A power supply's open steel tray needs a lid that earths, stiffens and lets air in at the rear. Datum: tray's face y = 0, underside z = 0, centre x = 0; mm.

1. Tray walls: outer faces x ±38, 0.8 thick; top edge z 40 up to y 69, then z 29 to the rear.
2. Each wall has 6 mm wide tabs starting at y 96.5, 178.5 and 260.5, set inward behind the lid's sides up to z 35.
3. At y 334.8 each wall has a notch from z 19.5 to 24.2, open rearward under a lip 2.7 long.
4. M3 nuts at (x −33, y 50) and (x −11, y 4.5), top face z 38.4.
5. A separate thin plate covers the fan, from x −5.2 rightward and back to y 30; its end springs up under the lid.
6. A socket fills the rear up to z 12.
7. Air: 5.5 l/s. Bay ceiling: z 40.6.
8. Closes with few screws; 100,000 a year.

With only two nuts given, the long seams have to hold themselves. The cover drops on and slides 2.5 mm forward. Three hooks on each side then reach 1.7 mm under the joggles of the wall's tabs, and the rear face hooks under the two lips.

It is pressed from 0.8 mm galvanised steel in a progressive die, which suits the volume and leaves an earthing surface without painting. The front lies at z = 40 and is cut out round the fan plate. Behind y = 68 the top is 2 mm lower, and side flanges come down to the walls at z = 29.

The rear face has 14 columns of slots, 3.4 mm wide at a 5 mm pitch. They run round the bend into the top, which adds inlet area. The rear face alone has about 900 mm² open, so 5.5 l/s would enter there at some 6 m/s. A lip stiffens its lower edge at z = 13, clear of the socket.

The screws sit in 0.8 mm dimples, whose floor is at z = 39.2, so countersunk heads stay below z = 40 if they are undercut and at most 0.75 mm high. A standard M3 countersunk head won't do: it is 1.65 mm high, sinks only 0.25 mm into the 3.5 mm hole, and would reach z = 40.6, the bay's ceiling.

CAD program (CadQuery, mm):

```python
"""Cover."""

import math
import cadquery as cq

W, H, L = 76, 40, 336
T, R = 0.8, 0.8  # sheet, inner bend radius
GAP, RELIEF = 0.1, 1
SIDE, INSIDE = W / 2 - T / 2, W / 2 - T  # middle and inner face of a wall
LOW, STEP_Y, STEP_RUN = 38, 69, 2.5  # the cover steps down behind the front end
SEAM = 29  # the cover's flanges stand on the walls
NOSE_H = 19.5
HOOK_H, HOOK_PLAY, SLIDE = 4.5, 0.4, 2.5  # the cover slides forward, and its rear grille hooks under a lip of each wall
GUIDES, GUIDE_W = (104, 186, 268), 15  # places where the long seams interlock
GUIDE_TAB, GUIDE_REACH, JOGGLE, JOGGLE_ROOT = 6, 6, 1.4, 2.6  # at each, a tab of the wall lies behind the cover and a hook of the cover behind the wall
SLOTS, SLOT_PITCH, SLOT_W, SLOT_REACH = 14, 5, 3.4, 6
GRILLE_Z, GRILLE_RAIL, GRILLE_LIP = 13, 26, 5  # lower edge, cross rail and stiffening lip of the rear grille
WALL_SCREW = (-33, 50)
FACE_SCREW = (-11, 4.5)
DIMPLE_D = 5.2
DIMPLE_H = 0.8
DIMPLE_HOLE = 3.5
LUG_Z = H - T - DIMPLE_H  # top of the lugs that the cover screws go into
PLATE_X = -5.2
PLATE_Y = 30


def bent(*points, t=T, r=R):
    """Section of bent sheet along a middle line."""
    line = [cq.Vector(*p) for p in points]
    ways = [(b - a).normalized() for a, b in zip(line, line[1:])]
    turns = list(zip(ways[:1] + ways, ways + ways[-1:]))
    mitres = [cq.Vector(0, 0, 1).cross(u + v) * (t / 2 / (1 + u.dot(v))) for u, v in turns]
    outline = [(p - m).toTuple() for p, m in zip(line, mitres)]
    outline += [(p + m).toTuple() for p, m in zip(line, mitres)][::-1]
    section = cq.Sketch().polygon(outline + outline[:1])
    for p, m, (u, v) in list(zip(line, mitres, turns))[1:-1]:
        inward = m * math.copysign(1, u.cross(v).z)
        for corner, radius in ((p + inward, r), (p - inward, r + t)):
            section = section.reset().vertices(cq.selectors.NearestToPointSelector(corner.toTuple())).fillet(radius)
    return section.reset()


def front(y, z=0):
    """Workplane in x and z; its normal points out of the face."""
    return cq.Workplane("XZ", origin=(0, y, z))


def block(x, y, z):
    return (
        cq.Workplane("XY")
        .box(abs(x[1] - x[0]), abs(y[1] - y[0]), abs(z[1] - z[0]))
        .translate((sum(x) / 2, sum(y) / 2, sum(z) / 2))
    )


def about(middle, width):
    return middle - width / 2, middle + width / 2


def joggle(side, way):
    """Section of a tab that crosses the seam upward (way 1) or downward (-1) and lies behind the other sheet."""
    outer, inner = side * SIDE, side * (SIDE - T - GAP)
    return bent((outer, SEAM - way * (JOGGLE_ROOT + 1)), (outer, SEAM - way * JOGGLE), (inner, SEAM - way * GAP), (inner, SEAM + way * GUIDE_REACH))


edge, rear, back, lip = INSIDE - GAP, INSIDE - R - RELIEF, L - T - R - RELIEF, GRILLE_Z + T / 2

profile = bent((0, H - T / 2), (STEP_Y - 1 - STEP_RUN, H - T / 2), (STEP_Y - 1, LOW - T / 2), (L - T / 2, LOW - T / 2), (L - T / 2, lip), (L - GRILLE_LIP, lip))
cover = cq.Workplane("YZ").placeSketch(profile).extrude(edge, both=True)

plan = (
    cq.Sketch()
    .polygon([
        (-edge, 0), (PLATE_X - GAP, 0), (PLATE_X - GAP, PLATE_Y + GAP), (edge, PLATE_Y + GAP), (edge, STEP_Y - 0.3), (rear, STEP_Y - 0.3),
        (rear, L), (-rear, L), (-rear, STEP_Y - 0.3), (-edge, STEP_Y - 0.3), (-edge, 0),
    ])
    .vertices("<X and <Y")
    .fillet(2)
    .reset()
    .vertices(cq.selectors.BoxSelector((PLATE_X - 1, -1, -1), (W, PLATE_Y + 1, 1)))
    .fillet(0.5)
    .reset()
)
cover = cover.intersect(cq.Workplane("XY").placeSketch(plan).extrude(H))

flanges = bent((-SIDE, SEAM), (-SIDE, LOW - T / 2), (SIDE, LOW - T / 2), (SIDE, SEAM))
cover = cover.union(front(back).placeSketch(flanges).extrude(back - STEP_Y - 0.7))

for y in GUIDES:  # each hook's nose slides under the joggle of the wall's tab
    heel, nose = y + GUIDE_W / 2, y - GUIDE_W / 2 + GUIDE_TAB - SLIDE + 2 * HOOK_PLAY
    cover = cover.cut(block(about(0, W), (heel - GUIDE_TAB - RELIEF, heel + RELIEF), (SEAM, SEAM + JOGGLE_ROOT)))
    for side in (-1, 1):
        cover = cover.union(front(heel).placeSketch(joggle(side, -1)).extrude(GUIDE_TAB))
        cover = cover.union(block(about(side * (SIDE - T - GAP), T), (nose, heel), (SEAM - GUIDE_REACH, SEAM - JOGGLE - 2 * GAP)))

cover = cover.union(block(about(0, W), (L - T, L), (NOSE_H + 0.5, NOSE_H + HOOK_H)))  # hooks of the grille

for low, high, count in (
    (GRILLE_RAIL + 0.8, LOW, SLOTS),
    (GRILLE_Z + 3.2, GRILLE_RAIL - 0.8, SLOTS - 2),  # solid posts carry the hooks
):
    cover = cover.cut(
        front(L, (low + high) / 2)
        .rarray(SLOT_PITCH, 1, count, 1)
        .rect(SLOT_W, high - low)
        .extrude(SLOT_REACH - SLOT_W / 2)
    )
cover = cover.cut(
    cq.Workplane("XY", origin=(0, L - SLOT_REACH + SLOT_W / 2, LOW - T))
    .rarray(SLOT_PITCH, 1, SLOTS, 1)
    .circle(SLOT_W / 2)
    .extrude(T)
)

for x, y in (WALL_SCREW, FACE_SCREW):
    dimple = cq.Workplane(obj=cq.Solid.makeCone(DIMPLE_D / 2, DIMPLE_D / 2 + DIMPLE_H, DIMPLE_H))
    cover = (
        cover.union(dimple.translate((x, y, H - T - DIMPLE_H)))
        .cut(dimple.translate((x, y, H - DIMPLE_H)))
        .cut(cq.Workplane("XY", origin=(x, y, LUG_Z)).circle(DIMPLE_HOLE / 2).extrude(T))
    )

result = cover
```
